Carries a powered wrist ahead of the wearer's right fist, on two forearm stays. Datum: where the servo's shaft axis meets its rear mounting face; the arm lies behind.
- Servo: M2.5 places 15 mm either side, 4 mm above and 13 mm below. Its 23 mm wide back stands out 2.5 mm; its tail reaches 39 mm down.
- Back stay: 14 mm wide at its front, inner face 52 mm up, holes 58.9 mm (2.5 mm thumbward) and 68.9 mm behind. Its 4.3 mm nose slot ends 46.3 mm behind.
- Palm stay: 20 × 1.9 mm, inner face 7 mm down, front end 38.9 mm behind, M3 thread 62.9 mm behind.
- The fist: 80 mm across, fingers 22 mm thick.
- Thumb joystick: 27 mm round board, holes 14 × 17 mm apart; its 8.3 × 4.3 mm plug must pass through from the little-finger side.
- Cord cap over the column's little-finger end: 26 mm round, 2.8 mm thick, two 2.2 mm tapping screws 16 mm apart and 5 mm above its centre. It clamps the joystick's 2.4 mm lead.
- Load: 11 N at fingertips 282 mm ahead.
- Servo near 50 °C. Five a year.

The fist sets the shape: a loop 86 mm wide inside, with a 31 mm column to hold and 25 mm ahead of it for the fingers. I print it in PETG, since the servo is warm. It lies on its little-finger side, so the strut over the knuckles bends within its layers.

Pressed down, the tips put 11 × 0.282 = 3.1 N m on the seat. Two heels reach 36 mm below the shaft, so the upper screws work on a 40 mm lever and pull about 39 N each. Pushed up, the tips load the lower screws instead, with at most 63 N each.

The palm stay slides 30 mm into a socket in the column. The joystick's 10 mm wire way runs 4 mm above the column's centre and clears that socket by 2.5 mm; on centre it would cut into it. The socket's upper edge on the printer is a 45° gable, which needs no support. A key on the strut locates the back stay's slot.

The model, in FreeCAD:

```python
"""Brace. The spade handle: servo seat, band, grasping column with the palm stay's socket, and the strut that takes the back stay.

x runs back toward the arm from the servo's horn face, 36.15 mm ahead of the brief's datum; y runs toward the little finger, z up from the shaft axis.
"""

import math
import FreeCAD as App
import Part
from FreeCAD import Vector

SERVO_D = 35.5
BODY_W = 23
LUG_Z = 15.25
LUG_PITCH = 17
LUG_ROW = 15
FIRST_LUG = -4
SIDE_LUGS = [(FIRST_LUG + k * LUG_PITCH, s * LUG_ROW) for k in range(3) for s in (1, -1)]
USED_LUGS = SIDE_LUGS[:4]
HORN_Z = 20.9
CLEAR = {2: 2.3, 2.5: 2.8, 3: 3.4}
INSERT_L = {2: 3, 2.5: 4, 3: 4}
TAPPING_L = 6.5
LONG_TAPPING_L = 9.5
TAPPING_PILOT = 1.9
PRINT_PLAY = 0.3
LEAD_IN = 0.5
SHEET_T = 1.9  # stock gauge for 2 mm
SEAT_X, SEAT_W, HEEL_Z = HORN_Z + LUG_Z, 37, -36
BAND_X, BAND_W, BAND_T, BAND_TOP, BAND_H, BAND_R, BAND_EDGE = 41.5, 96, 5, 12, 31, 20, 1
COLUMN_X, COLUMN_Z = 87, BAND_TOP - BAND_H / 2
COLUMN_BORE, PLUG_ROOM, SEAT_HOLE_L = 24, 12, 5.5
WIRE_WAY, WIRE_WAY_Z = 10, 4  # above the column's axis; the joystick's plug passes
STRUT_ANGLE, STRUT_TOP, STRUT_W, STRUT_FOOT_W, STRUT_FLARE_TOP, STRUT_R = 60, 52, 14, 54, 40, 10
STRUT_END, STRUT_END_R = 110, 4  # the rear end, and the rounding of its lower edge
GUSSET_W, GUSSET_END, GUSSET_Z, GUSSET_TOP, GUSSET_R = 30, 105, -13, -4, 2.5  # round the palm stay's socket
BACK_SCREWS = [(95, -2.5), (105, 0)]  # the back stay's, in the strut
STAY_KEY_X, STAY_KEY = 78, (8, 4, 1.6)  # on the strut, sunk in the back stay's forked nose
PALM_SCREWS, PALM_SCREW_GRIP = [(99, 0)], 3.4
STICK_BORE, STICK_SEAT_Y = 27.4, -37
STICK_BOSS_D = 5
STICK_SCREWS = [(sx * 7, sy * 8.5) for sx in (1, -1) for sy in (1, -1)]  # one beside each leg of the joystick's frame
CORD_CAP_D = 26
CORD_CAP_T = 2.8
CORD_GROOVE = (2.8, 2)
CORD_ANGLE = 60
CORD_CAP_SCREWS = [(5, s * 8) for s in (1, -1)]
STAY_W = 20
STAY_START = 75
PALM_STAY_Z = -7
SOCKET_PLAY = PRINT_PLAY


def offset(plane, distance):
    """The plane moved along its normal."""
    return plane * App.Placement(Vector(0, 0, distance), App.Rotation())


def bore(plane, spots, d, depth):
    """Rods from the plane along its normal; subtracted, they are holes."""
    return [
        Part.makeCylinder(d / 2, depth).transformed((plane * App.Placement(Vector(*spot), App.Rotation())).toMatrix())
        for spot in spots
    ]


def polygon(*spots):
    """A closed outline through these places."""
    points = [Vector(*spot) for spot in spots]
    return Part.makePolygon(points + points[:1])


def prism(plane, outline, depth):
    """The outline laid on the plane and extruded along its normal."""
    return Part.Face(outline).extrude(Vector(0, 0, depth)).transformed(plane.toMatrix())


def corners(solid, *spots):
    """The solid's edges with their middles at these places."""
    return [e for e in solid.Edges if any(e.CenterOfMass.distanceToPoint(Vector(*spot)) < 0.01 for spot in spots)]


def mirrored(half):
    """A whole outline from its half on the +y side."""
    return half + [(x, -y) for x, y in reversed(half)]


XY = App.Placement()
XZ = App.Placement(Vector(), App.Rotation(Vector(1, 0, 0), 90))  # the normal is -y
YZ = App.Placement(Vector(), App.Rotation(Vector(0, 1, 0), Vector(0, 0, 1), Vector(1, 0, 0)))
STICK_SEAT = App.Placement(Vector(COLUMN_X, STICK_SEAT_Y, COLUMN_Z), XZ.Rotation)
BACK_FACE = offset(XY, STRUT_TOP)  # the stays' inner faces, the normals away from the hand
PALM_FACE = App.Placement(Vector(0, 0, PALM_STAY_Z), App.Rotation(Vector(1, 0, 0), 180))
CORD_SEAT = App.Placement(
    Vector(COLUMN_X, BAND_W / 2 - CORD_CAP_T, COLUMN_Z),
    App.Rotation(Vector(0, 0, 1), Vector(1, 0, 0), Vector(0, 1, 0)),
)
BRACE_SCREWS = [(y, -x) for x, y in USED_LUGS]


def make_strut():
    """Rises from the band over the knuckles."""
    rise = math.radians(STRUT_ANGLE)
    crest = (BAND_X + (STRUT_TOP - BAND_TOP) / math.tan(rise), STRUT_TOP)
    throat = (crest[0] + BAND_T * math.tan(rise / 2), STRUT_TOP - BAND_T)
    foot = throat[1] - (throat[0] - BAND_X - BAND_T) * math.tan(rise)
    side = polygon((BAND_X, foot), (BAND_X + BAND_T, foot), throat, (STRUT_END, throat[1]), (STRUT_END, STRUT_TOP), crest, (BAND_X, BAND_TOP))
    strut = prism(offset(XZ, -STRUT_FOOT_W / 2), side, STRUT_FOOT_W)
    strut = strut.makeFillet(STRUT_R, corners(strut, (throat[0], 0, throat[1])))
    strut = strut.makeFillet(STRUT_R + BAND_T, corners(strut, (crest[0], 0, crest[1])))
    strut = strut.makeFillet(STRUT_END_R, corners(strut, (STRUT_END, 0, throat[1])))

    # The flare starts upright at its top and is widest at the band
    out, down = (STRUT_FOOT_W - STRUT_W) / 2, STRUT_FLARE_TOP - BAND_TOP
    flare_r = (out**2 + down**2) / (2 * out)
    turn = math.atan2(down, flare_r - out) / 2
    mid_y = STRUT_W / 2 + flare_r * (1 - math.cos(turn))
    mid_z = STRUT_FLARE_TOP - flare_r * math.sin(turn)
    w, foot_w = STRUT_W / 2, STRUT_FOOT_W / 2
    front = Part.Wire(
        [Part.Arc(Vector(w, STRUT_FLARE_TOP), Vector(mid_y, mid_z), Vector(foot_w, BAND_TOP)).toShape()]
        + Part.makePolygon([Vector(foot_w, BAND_TOP), Vector(foot_w, 0), Vector(-foot_w, 0), Vector(-foot_w, BAND_TOP)]).Edges
        + [Part.Arc(Vector(-foot_w, BAND_TOP), Vector(-mid_y, mid_z), Vector(-w, STRUT_FLARE_TOP)).toShape()]
        + Part.makePolygon([Vector(-w, STRUT_FLARE_TOP), Vector(-w, 2 * STRUT_TOP), Vector(w, 2 * STRUT_TOP), Vector(w, STRUT_FLARE_TOP)]).Edges
    )
    return strut.common(prism(YZ, front, STRUT_END))


def make_gusset():
    """Swells the back of the column round the palm stay; rounded all over, since it lies in the palm"""
    outline = polygon((COLUMN_X, COLUMN_Z), (COLUMN_X + 4, BAND_TOP - BAND_H + 0.8), (GUSSET_END, GUSSET_Z), (GUSSET_END, GUSSET_TOP), (COLUMN_X + 9, BAND_TOP - 3.3))
    gusset = prism(offset(XZ, -GUSSET_W / 2), outline, GUSSET_W)
    return gusset.makeFillet(GUSSET_R, gusset.Edges)


def make_plug_room():
    """Room for the joystick's plug, with a boss for each screw of its board; the corners beside the bosses are rounded."""
    room_r, boss_r, corner_r = COLUMN_BORE / 2, STICK_BOSS_D / 2, 1
    reach = math.hypot(*STICK_SCREWS[0])
    centre_r = room_r - corner_r
    swing = math.acos((centre_r**2 + reach**2 - (boss_r + corner_r) ** 2) / (2 * centre_r * reach))

    def polar(r, angle):
        return Vector(r * math.cos(angle), r * math.sin(angle))

    def rounding(boss, angle):
        """Start on the room's wall, middle, and end on the boss."""
        centre = polar(centre_r, angle)
        wall = polar(room_r, angle)
        touch = boss + (centre - boss) * (boss_r / (boss_r + corner_r))
        middle = centre + ((wall - centre) + (touch - centre)).normalize() * corner_r
        return wall, middle, touch

    angles = sorted(math.atan2(y, x) for x, y in STICK_SCREWS)
    edges = []
    for angle, following in zip(angles, angles[1:] + [angles[0] + 2 * math.pi]):
        boss = polar(reach, angle)
        wall_1, middle_1, touch_1 = rounding(boss, angle - swing)
        wall_2, middle_2, touch_2 = rounding(boss, angle + swing)
        edges += [
            Part.Arc(wall_1, middle_1, touch_1).toShape(),
            Part.Arc(touch_1, polar(reach - boss_r, angle), touch_2).toShape(),
            Part.Arc(touch_2, middle_2, wall_2).toShape(),
            Part.Arc(wall_2, polar(room_r, (angle + following) / 2), polar(room_r, following - swing)).toShape(),
        ]
    return prism(offset(STICK_SEAT, -PLUG_ROOM), Part.Wire(edges), PLUG_ROOM)


half, bottom, inner_x = BAND_W / 2, BAND_TOP - BAND_H, BAND_X + BAND_T
column = App.Placement(Vector(COLUMN_X, half, COLUMN_Z), XZ.Rotation)

band = polygon(*mirrored([(SEAT_X, SEAT_W / 2), (BAND_X, SEAT_W / 2), (BAND_X, half), (COLUMN_X, half), (COLUMN_X, half - BAND_T), (inner_x, half - BAND_T)]))
brace = prism(offset(XY, bottom), band, BAND_H)
# The inner corners come first: the outer rounding alone would cut through the band
brace = brace.makeFillet(BAND_R - BAND_T, corners(brace, (inner_x, half - BAND_T, COLUMN_Z), (inner_x, BAND_T - half, COLUMN_Z)))
brace = brace.makeFillet(BAND_R, corners(brace, (BAND_X, half, COLUMN_Z), (BAND_X, -half, COLUMN_Z)))
brace = brace.makeFillet(4, corners(brace, (BAND_X, SEAT_W / 2, COLUMN_Z), (BAND_X, -SEAT_W / 2, COLUMN_Z)))
finger_side = [
    e for e in brace.Edges
    if all(v.X > inner_x - 0.01 and abs(v.Y) < half - BAND_T + 0.01 for v in e.Vertexes)
    and abs(e.Vertexes[0].Z - e.Vertexes[-1].Z) < 0.01
]
brace = brace.makeChamfer(BAND_EDGE, finger_side)
brace = brace.fuse(bore(column, [(0, 0)], BAND_H, BAND_W)).removeSplitter()

# two heels behind the servo's tail
heel_r = 24
tip, root = Vector(SEAT_X + 1.5, HEEL_Z), Vector(inner_x - BAND_EDGE, bottom)
chord = root - tip
sagitta = heel_r - math.sqrt(heel_r**2 - (chord.Length / 2) ** 2)
hollow = (tip + root) * 0.5 + Vector(-chord.y, chord.x).normalize() * sagitta
heel = Part.Wire(
    Part.makePolygon([root, Vector(SEAT_X, bottom), Vector(SEAT_X, HEEL_Z), tip]).Edges
    + [Part.Arc(tip, hollow, root).toShape()]
)
brace = brace.fuse(prism(offset(XZ, -SEAT_W / 2), heel, SEAT_W)).removeSplitter()

# the servo's back lies in this recess
recess = SEAT_X + SERVO_D / 2 - LUG_Z + PRINT_PLAY
recess_w = BODY_W + 2 * PRINT_PLAY
outline = polygon((SEAT_X, HEEL_Z), (inner_x, HEEL_Z), (inner_x, bottom), (recess, bottom), (recess, BAND_TOP), (SEAT_X, BAND_TOP))
brace = brace.cut(prism(offset(XZ, -recess_w / 2), outline, recess_w))

brace = brace.fuse(make_strut()).removeSplitter()
brace = brace.cut(bore(offset(XY, STRUT_TOP - INSERT_L[3] - 0.2), BACK_SCREWS, 4, BAND_T))
brace = brace.cut(bore(offset(XY, STRUT_TOP - BAND_T), BACK_SCREWS, 3.2, BAND_T))

key_l, key_w, key_h = STAY_KEY
key_r = key_w / 2
key_front, key_rear = STAY_KEY_X - key_l / 2 + key_r, STAY_KEY_X + key_l / 2 - key_r
key = Part.Wire([
    Part.LineSegment(Vector(key_front, -key_r), Vector(key_rear, -key_r)).toShape(),
    Part.Arc(Vector(key_rear, -key_r), Vector(key_rear + key_r, 0), Vector(key_rear, key_r)).toShape(),
    Part.LineSegment(Vector(key_rear, key_r), Vector(key_front, key_r)).toShape(),
    Part.Arc(Vector(key_front, key_r), Vector(key_front - key_r, 0), Vector(key_front, -key_r)).toShape(),
])
brace = brace.fuse(prism(BACK_FACE, key, key_h)).removeSplitter()
brace = brace.fuse(make_gusset()).removeSplitter()

# the palm stay's socket, flared at its mouth
side, gap = (STAY_W + SOCKET_PLAY) / 2, SHEET_T + SOCKET_PLAY
socket = polygon(*mirrored([(GUSSET_END, side + LEAD_IN), (GUSSET_END - 2, side), (STAY_START, side)]))
brace = brace.cut(prism(PALM_FACE, socket, gap))
# its roof on the printer is a gable, which needs neither bridge nor support
gable = polygon((-side, PALM_STAY_Z), (-side - gap / 2, PALM_STAY_Z - gap / 2), (-side, PALM_STAY_Z - gap))
brace = brace.cut(prism(offset(YZ, STAY_START), gable, GUSSET_END - STAY_START))
brace = brace.cut(bore(offset(PALM_FACE, -2), PALM_SCREWS, CLEAR[3], BAND_H))
brace = brace.cut(bore(offset(PALM_FACE, SHEET_T + PALM_SCREW_GRIP), PALM_SCREWS, 6.2, BAND_H))

brace = brace.cut(make_plug_room())
brace = brace.cut(bore(column, [(0, WIRE_WAY_Z)], WIRE_WAY, BAND_W))
brace = brace.cut(bore(STICK_SEAT, [(0, 0)], STICK_BORE, half))
mouth = [
    e for e in brace.Edges
    if abs(e.CenterOfMass.y + half) < 0.01 and isinstance(e.Curve, Part.Circle) and e.Curve.Radius < BAND_H / 2 - 1
]
brace = brace.makeChamfer(LEAD_IN, mouth)
brace = brace.cut(bore(offset(STICK_SEAT, -LONG_TAPPING_L), STICK_SCREWS, TAPPING_PILOT, LONG_TAPPING_L))

# the cord cap's recess and the lead's groove
brace = brace.cut(bore(CORD_SEAT, [(0, 0)], CORD_CAP_D + 2 * PRINT_PLAY, CORD_CAP_T))
groove = Part.makeBox(BAND_H / 2, CORD_GROOVE[0], BAND_T, Vector(0, -CORD_GROOVE[0] / 2, 0))
groove_place = CORD_SEAT * App.Placement(Vector(WIRE_WAY_Z, 0, -CORD_GROOVE[1]), App.Rotation(Vector(0, 0, 1), 90 - CORD_ANGLE))
brace = brace.cut(groove.transformed(groove_place.toMatrix()))
brace = brace.cut(bore(offset(CORD_SEAT, -TAPPING_L), CORD_CAP_SCREWS, TAPPING_PILOT, TAPPING_L))

# Inserts for the servo's rear lugs; the driver reaches their screws through the front lugs
brace = brace.cut(bore(offset(YZ, SEAT_X), BRACE_SCREWS, 3.5, SEAT_HOLE_L))

result = brace
Part.show(result)
```
